One fixed pin carries both chain sheaves at the top of a stacker's mast. Please size it and work out how the sheaves stay on.

Measure from the pin's middle. It sits in a reamed 25 mm bore in a steel block 40 wide, so the block's faces are at 20 on each side. Next to each face are support washers, then a roller bearing with a 25 mm bore and 30 width, whose outer face is at 54. The chain runs at 38. Each sheave presses on the pin with 15 kN in the same direction, for some 200,000 lifts. The bearings' outer rings turn; the pin doesn't. Bearings must be replaceable on site. 400 a year.

Each end is a short cantilever. From the block's face to the chain is 18 mm, so 15 kN gives 270 N m. Over the 1,534 mm³ of a 25 mm section that is 176 MPa at the block's face. The bearing's bore fixes the diameter, so strength has to come from the steel: 42CrMo4, bought tempered, yields above 650 MPa.

The pin is turned and then ground to 25.015 over its whole length, which gives a light press in both block and bearings. One diameter means no step at the block's face, where the bending is greatest.

A circlip groove, 23.9 in diameter and 1.3 wide, begins at 54 on each side, right at the bearing's outer face. Out there the bending has gone, so the notch costs nothing. With the clip off, the bearing pulls off outward. The length of 116 leaves 2.7 mm of steel outside each groove, the last millimetre of it chamfered.

CAD program (build123d, mm):

```python
"""Sheave pin."""

import math
from functools import cache
from build123d import *

CHAIN_Y = 38
SHEAVE_W = 32
SHEAVE_PIN_D = 25
SHEAVE_PIN_L = 116
CLIP_GROOVE_D, CLIP_GROOVE_W = 23.9, 1.3  # DIN 471 groove for a shaft of 25
SIDES = (-1, 1)
CUT = Mode.SUBTRACT


def outline(corners):
    """A sketch through corners (u, v) or (u, v, radius)."""
    with BuildSketch() as sketch:
        Polygon(*[c[:2] for c in corners], align=None)
        for corner in corners:
            if len(corner) > 2:
                fillet(sketch.vertices().sort_by_distance((*corner[:2], 0))[0], corner[2])
    return sketch.sketch


def both_halves(half, flip=1):
    """Corners of a symmetric outline from those of one half; flip is the coordinate that changes sign."""
    return half + [tuple(-v if k == flip else v for k, v in enumerate(c)) for c in reversed(half)]


def turned(profile, plane=Plane.XY, mode=Mode.ADD):
    """Revolves corners (diameter, height) about the plane's normal."""
    section = Plane(plane.origin, x_dir=plane.x_dir, z_dir=-plane.y_dir) * outline([(c[0] / 2, *c[1:]) for c in profile])
    revolve(section, axis=Axis(plane.origin, plane.z_dir), mode=mode)


def pin_profile(d, length, journal=None, centre=3):
    """Chamfered at both ends, or stepped down to a journal (diameter, length); a 60 degree centre hole in the upper end."""
    end = length / 2
    tip, shoulder = journal or (d, 0)
    half = [(tip - 2, end), (tip, end - 1)] + [(tip, end - shoulder), (d - 0.6, end - shoulder), (d, end - shoulder - 0.3)] * bool(journal)
    return [(0, end - centre), (2 * centre * math.tan(math.radians(30)), end), *both_halves(half), (0, -end)]


SHEAVE_PIN_PROFILE = pin_profile(SHEAVE_PIN_D + 0.015, SHEAVE_PIN_L)  # bearing seats m5
CLIP_Y = CHAIN_Y + SHEAVE_W / 2


@cache
def make_sheave_pin():
    with BuildPart() as pin:
        turned(SHEAVE_PIN_PROFILE)
        for s in SIDES:
            near, far = s * CLIP_Y, s * (CLIP_Y + CLIP_GROOVE_W)
            turned([(CLIP_GROOVE_D, near), (30, near), (30, far), (CLIP_GROOVE_D, far)], mode=CUT)
    return pin.part


result = make_sheave_pin()
```
